Needed: 36,000 a year of a crimped socket for the plug-in connector of a fan tray. It must grip a 0.76 mm round pin on two sides, with at least 1 N each, through repeated swaps. The current is small, so the contact faces must stay clean in indoor air.

Datum: the retainer's front face, z toward the pin, in mm.

- Retainer: behind z0, with a slot 1.8 wide for the wire end.
- Housing: a pocket 3.7 wide up to z1.3, then a bore of at least 1.8 to z18.7. The socket must be trapped in the pocket.
- Guard sleeve: 1.65 outside, 1.4 inside. It is crimped to the socket from z10.45 and needs 1.5 of seat. Its inside ends at z18.1, and the socket's tip must stop short of that.
- Pin: its tip comes to z15.9.
- Wire: AWG 22, stranded.

The grip has to come from the metal itself, so the socket is phosphor bronze, gold plated over nickel. At 36,000 a year it is turned from hard-drawn 3.5 mm rod on an automatic lathe, drilled, then slit. Cold forming does not suit it: the bores are about four diameters deep, and wire soft enough to upset into the collar would leave the tines without spring. The barrel alone is annealed before plating, so that it can be crimped without cracking.

- A 1 mm collar of 3.5 mm diameter is trapped in the pocket with 0.3 mm of end play.
- The shank is 1.65 mm, flush with the sleeve, and steps down to a 1.4 mm seat at z 10.45.
- Two tines 6 mm long follow, parted by a 0.4 mm slit. They taper to 1.1 mm, which leaves 0.15 mm inside the sleeve for them to spread.
- The 0.7 mm bore is a little under the pin, which enters 2 mm deep. I estimate 1.7 N a side, to be tested.
- The tip is at z 17.95, 0.15 mm short of the sleeve's end.
- The barrel is 1.6 mm outside and 1.0 mm inside, bored 4 mm deep. A 0.6 mm hole shows that the wire is home.

CAD program (CadQuery, mm):

```python
"""Signal socket."""

import cadquery as cq

BODY_BACK = -1.5
RETAINER_GAP = 0.2
SOCKET_Z = BODY_BACK - RETAINER_GAP
COLLAR_T = 1
BARREL_L = 5
CRIMP_L = 4
SIGHT_D = 0.6
SIGHT_Z = CRIMP_L - BARREL_L - SIGHT_D
SIGNAL = {"room": 1.8, "mouth": 16.7, "sleeve": 1.65, "entry": 0.85, "lip": 0.3,
          "seat": 1.4, "nose": 1.1, "tines": 6, "slit": 0.4, "bore": 0.7, "deep": 3, "collar": 3.5, "barrel": 1.6, "wire": 1}  # for AWG 22
SEAT_L, TINE_GAP = 1.5, 0.15  # the sleeve's seat, and the room before the tines


def turned(profile):
    return cq.Workplane("XZ").polyline(profile).close().revolve(360, (0, 0, 0), (0, 1, 0))


def stepped(steps):
    """The outline of a stack of (diameter, from, to)."""
    return [(d / 2, z) for d, *ends in steps for z in ends]


def sleeve_length(kind):
    return SEAT_L + kind["tines"] + TINE_GAP + kind["lip"]


def sleeve_foot(kind):
    """Height of the shoulder that the sleeve stands on, over the back of the socket's collar."""
    return kind["mouth"] - SOCKET_Z - sleeve_length(kind)


def socket_shank(kind):
    """The outline of collar, shank and the sleeve's seat, up to the root of the tines."""
    foot = sleeve_foot(kind)
    return stepped([(kind["collar"], 0, COLLAR_T), (kind["sleeve"], COLLAR_T, foot), (kind["seat"], foot, foot + SEAT_L)])


kind = SIGNAL

barrel, tip = kind["barrel"] / 2, sleeve_foot(kind) + SEAT_L + kind["tines"]
slit = cq.Workplane("XY", origin=(0, 0, tip)).box(kind["sleeve"], kind["slit"], 2 * kind["tines"])
sight = cq.Workplane("XZ").center(0, SIGHT_Z).circle(SIGHT_D / 2).extrude(-barrel)

socket = (
    turned([(0, -BARREL_L), (barrel, -BARREL_L), (barrel, 0), *socket_shank(kind), (kind["nose"] / 2, tip), (0, tip)])
    .faces(">Z").workplane()
    .cskHole(kind["bore"], kind["entry"], 90, kind["deep"])
    .faces("<Z").workplane()
    .hole(kind["wire"], CRIMP_L)
    .cut(slit)
    .cut(sight)
)

result = socket
```
